The hull of a tracked carrier hangs between its two track frames on cross members. This one is the rear member. Datum: the vehicle's middle.

Requirements:
- It passes through both hull walls, whose outer faces are at ±182 mm, and is welded to them. The walls are 1.5 mm steel, and their openings are cut to suit the beam.
- An upright end plate, 46 mm wide and 80 high, is welded on at each end, with its inner face at ±308 mm. Two M8 screws come through each plate, 29 mm above and below the beam's axis. An 8 mm hole in the plate, on that axis, vents the tube.
- Worst load: 1,500 N upward at one end, acting at 358 mm from the middle, when only the outer wheels touch the ground.
- Outside the hull it meets mud and water.
- 40 a year.

Bending at the hull wall decides the section: 1,500 N x (358 - 182) mm = 264 N m. Square tube of 30 x 30 x 2 in S235 has a section modulus of about 1,870 mm3, so the stress is 141 MPa, against 235 at yield.

A closed square section also resists the twist that a track puts into it, and its flat faces give straight welds at wall and end plate. At 15 mm from the axis it stays 10 mm inside the M8 screws, which leaves room for the weld bead.

The length is 616 mm, the distance between the plates. Two square saw cuts make the whole piece; it has no holes, since everything is welded or glued to its outside. One continuous tube keeps the bending moment out of the thin hull walls, which only have to carry the force. Black paint follows after welding.

The model, in CadQuery:

```python
"""Rear beam, drawn along z from one end at z = 0; the vehicle's middle is at z = 308."""

import cadquery as cq

BEAM, BEAM_WALL = 30, 2
TRACK_Y = 316
TUBE_W = 20
TUBE_R = 3
HANGER_T = 8
FLANGE_T = 10
ROLLER_PLATE_Y = TRACK_Y + TUBE_W / 2 - HANGER_T
REAR_BEAM_L = 2 * (ROLLER_PLATE_Y - FLANGE_T)
length = REAR_BEAM_L
w = BEAM
h = BEAM
wall = BEAM_WALL
r = TUBE_R

bore = (
    cq.Workplane("XY")
    .rect(w - 2 * wall, h - 2 * wall)
    .extrude(length)
    .edges("|Z")
    .fillet(r - wall)
)

result = (
    cq.Workplane("XY")
    .rect(w, h)
    .extrude(length)
    .edges("|Z")
    .fillet(r)
    .cut(bore)
)
```
